- Job: the fixed toothed track along which a barn robot drives itself.
- Datum: one end of the rail line, and the rail's underside (z = 0, up positive).
- Aluminium rail: 2,020.3 mm long between end plates, with a 0.3 mm joint at 220 mm. Its dovetail groove is 4.4 mm wide at z = 0 and 5.84 mm at z = 2.5. The flange above is solid up to z = 5; wheels roll on it, so nothing may stand higher.
- Pinion: module 1, 60 teeth, 20°, 8 mm wide, axis at z = −32.95. It can rise 0.5 mm.
- The robot's beam passes below at z = −5 and rises with the pinion.
- Force along the rail: 55 N steady, 110 N peak.
- 0 to 40 °C, fitted at about 20 °C; ammonia, dust, no lubrication.
- The teeth must keep their place along the whole rail.
- 100 a year.

Running dry in dust and ammonia calls for acetal. A dovetailed profile is sawn to 2,020 mm, which is 643 teeth of module 1, and the teeth are then cut.

The body is 8 mm wide, like the pinion, and 3.5 mm deep. That leaves 1.5 mm over the beam, or 1 mm when the robot rises. One tooth may carry the whole peak: 110 / (8 × 1 × 0.48) = 29 MPa.

The dovetail is 4.2 mm at its neck and 5.6 mm at its top, so it slides in with about 0.1 mm a side.

Acetal grows some 87 × 10⁻⁶ per K more than the rail. Free at one end, it would creep 3.5 mm in 20 K. So 19 holes of 2 mm, 106.8 mm apart, take pins through the flange. Held like this, the acetal sees 87 × 10⁻⁶ × 20 × 2,800 = 4.9 MPa. The holes, with their drill points, end 0.9 mm below the dovetail, each over a tooth and short of the 1.25 mm where the gaps begin, which keeps the teeth whole.

CAD program (build123d, mm):

```python
"""Rack. Pinned to the rail every 107, it keeps the rail's length in heat and cold, at 5 MPa for 20 K. Each end is the middle of a tooth."""

import math
from collections import namedtuple
from functools import cache
from build123d import *

UP = (0, 0, 1)
DOWN = (0, 0, -1)
ASTERN = (1, 0, 0)
FAR = (0, 1, 0)
MODULE = 1
BACKLASH = 0.2
RACK_TEETH = 643
RACK_L = 2020
RACK_W = 8
RACK_H = 3.5
DOVE_NECK, DOVE_W, DOVE_H = 4.2, 5.6, 2.4
SPRING_PIN = (2, 5)
RACK_PIN_Z = -0.3
RACK_PIN_X = [math.pi * MODULE * k for k in range(11, RACK_TEETH, 34)]  # over every 34th tooth
Bore = namedtuple("Bore", "at along d depth through kind pitch sink", defaults=(True, "drill", 0, 0))


def at(point, up=UP, x=None):
    """A place whose z axis points along up."""
    return Location(Plane(origin=point, x_dir=x, z_dir=up))


def section(points, plane=Plane.XY, radius=0):
    """A sketch through the points, its corners rounded."""
    with BuildSketch(plane) as s:
        with BuildLine():
            Polyline(*points, close=True)
        make_face()
        if radius:
            fillet(s.vertices(), radius)
    return s.sketch


def turned(profile):
    """The solid of a profile of (radius, z)."""
    with BuildPart() as p:
        revolve(section(profile, Plane.XZ), Axis.Z)
    return p.part


@cache
def cutter(d, depth, through, kind, pitch, sink):
    core = d - pitch if kind == "tap" else d - 0.2 if kind == "ream" else d
    end = depth + {"tap": 3 * pitch + 0.5, "ream": 1, "drill": 0}[kind]
    mouth = [(sink / 2, -1), (sink / 2, 0), (d / 2, (sink - d) / 2)] if sink else [(d / 2, -0.5)]
    if through:
        floor = [(d / 2, depth + 0.5), (0, depth + 0.5)]
    else:
        floor = [(d / 2, depth), *([(core / 2, depth), (core / 2, end)] if core < d else []), (0, end + 0.3 * core)]
    return turned([(0, mouth[0][1]), *mouth, *floor])


def drill(bores):
    """Takes the holes out of the piece that is being built."""
    add([at(b.at, b.along) * cutter(*b[2:]) for b in bores], mode=Mode.SUBTRACT)


def rack_outline():
    half = [(RACK_W / 2, -RACK_H), (RACK_W / 2, 0), (DOVE_NECK / 2, 0), (DOVE_W / 2, DOVE_H)]
    return [*half, *[(-y, z) for y, z in reversed(half)]]


RACK_HOLES = [Bore((x, 0, DOVE_H), DOWN, SPRING_PIN[0], DOVE_H - RACK_PIN_Z, False) for x in RACK_PIN_X]

pitch, slope = math.pi * MODULE, math.tan(math.radians(20))
gap = [(s * (pitch / 4 + BACKLASH / 4 - h * slope), h) for s, h in ((-1, -1.2), (-1, 1.25), (1, 1.25), (1, -1.2))]
gaps = [((k + 0.5) * pitch + x, -RACK_W, (h + 1) * MODULE - RACK_H) for k in range(RACK_TEETH) for x, h in gap]
with BuildPart() as p:
    extrude(section(rack_outline(), Plane.YZ), RACK_L, dir=ASTERN)
    extrude(Face(Wire.make_polygon([(0, -RACK_W, -RACK_H - 1), *gaps, (RACK_L, -RACK_W, -RACK_H - 1)])), 2 * RACK_W, dir=FAR, mode=Mode.SUBTRACT)
    drill(RACK_HOLES)

result = p.part
```
